The outer end of each brush roller on a pool robot turns in a plain bearing in the track frame. Along the axis, outward from the frame's inner face, the hole runs from a boss face at −7 mm, where it is 24.2 mm wide, to 3.8 mm, where it is 24.0 mm. A keyway 4.3 mm wide opens from the boss face, 2.65 mm deep and reaching 13.15 mm from the axis. The roller's journal tapers from 19.13 mm at −8.5 mm to 18.87 mm at 3.9 mm, and a 25 mm collar on it, with a 0.7 mm radius at its root, faces the bearing at −8.7 mm; the gear on its other end does so at 4.5 mm. It runs under water at 113 rpm with up to 100 N from the gear beside it; 60,000 bearings a year.

Running wet without grease points to HDPE, injection moulded. Spread over 19 x 12 mm, 100 N is about 0.4 MPa at 0.11 m/s, which is mild. The bore follows the journal's taper with 0.42 mm of play, about 0.36 mm once the bush is pressed in, so sand doesn't lock it.

The outside is a light press, about 0.06 mm over the hole. That alone won't last, because HDPE creeps. Two things take over once the fit is loose. A key, 4 mm wide, stands in the frame's keyway and stops the bush from turning. A flange, 29 mm across and 1.5 mm thick, lies on the boss face; the roller's collar stands 0.2 mm from it and keeps the bush from backing out.

The flange also gives the collar a face to run on when the roller is pushed outward. The far end is chamfered to lead into the hole, and the bore is flared at the flange to lead the journal in. The flare is 21 mm across and 0.8 mm deep, so that it also clears the radius at the collar's root. One of 20.3 mm by 0.5 mm would meet that radius while the collar was still about 0.07 mm off the flange.

CAD program (CadQuery, mm):

```python
"""Brush bush. A light press in the frame; its key and the hub's collar keep it there when the fit has crept."""

import cadquery as cq

JOURNAL_R = 9.5
BRUSH_BOSS = 7

r, face, flange = JOURNAL_R + 0.15, -BRUSH_BOSS - 1.5, JOURNAL_R + 5

bush_key = (
    cq.Workplane("XY", origin=(JOURNAL_R + 1.5, 0, -BRUSH_BOSS - 0.5))
    .box(2, 4, 3, centered=(False, True, False))
)

# the bore's flare clears the radius at the root of the hub's collar
bush = (
    cq.Workplane("XZ")
    .polyline([
        (r + 0.85, face), (flange - 0.6, face), (flange, face + 0.6), (flange, -BRUSH_BOSS), (JOURNAL_R + 2.64, -BRUSH_BOSS),
        (JOURNAL_R + 2.54, 3.3), (JOURNAL_R + 2.1, 3.9), (r, 3.9), (r + 0.12, face + 0.8),
    ])
    .close()
    .revolve(360, (0, 0), (0, 1))
    .union(bush_key)
)

result = bush
```
